This part ends the swing of a robot's turret when the controller fails to. It sits radially in a 24 mm bore through a boss on the fixed base, whose outer face is 325 mm and inner face 275 mm from the turning axis; an M8 set screw presses on it from above. A lug on the turret, reaching out to 226 mm, strikes it from either side with up to 5.7 kN from the motor, its flank at 9° to the bore's line with the inner end leading. It must survive that unharmed, and in a full-speed runaway it must give way without snapping and be quick to replace. The drum inside leaves room down to a radius of 203 mm. We need 300 a year, plus spares.

Elastic under the motor, ductile in a runaway: that asks for a soft steel and enough diameter. The pin is turned from S355 bar and left unhardened, because a hard pin could break and fly.

It fills the 24 mm bore with 0.03 mm of play and ends at a radius of 206 mm. The last 18 mm taper to 16 mm, which is steeper than the lug's 9°. A straight pin would be struck at its tip; this one is struck where the taper begins, near 224 mm, so the lever to the boss is 51 mm. The bending stress is 5.7 kN × 51 mm / 1,357 mm³ = 214 MPa, against a yield of about 345. A 20 mm pin would see 370 and start to yield under the motor alone.

A 28 mm head, 5 mm thick, bears on the boss and sets the depth. The set screw only keeps the pin from working out. A bent pin won't pass the bore, so its end is sawn off in front of the boss and the rest is drawn out by the head.

The part in CadQuery (millimetres):

```python
"""Stop pin. Its head bears on z = 0, the boss's outer face, 325 mm from the turning axis; the tip points toward that axis, along -z."""

import cadquery as cq

LEAD_IN = 0.5
SLIP = 0.03
BOX_BACK = 325
STOP_PIN = 24
STOP_TIP = 206
STOP_NOSE = (16, 18)
STOP_HEAD = (28, 5)


shank, long, (nose, nose_l), (head, head_l) = (STOP_PIN - SLIP) / 2, BOX_BACK - STOP_TIP, STOP_NOSE, STOP_HEAD
pin = (
    cq.Workplane("XZ")
    .polyline([(0, -long), (nose / 2, -long), (shank, nose_l - long), (shank, 0), (head / 2, 0), (head / 2, head_l - LEAD_IN), (head / 2 - LEAD_IN, head_l), (0, head_l)])
    .close()
    .revolve(360, (0, 0, 0), (0, 1, 0))
)

result = pin
```
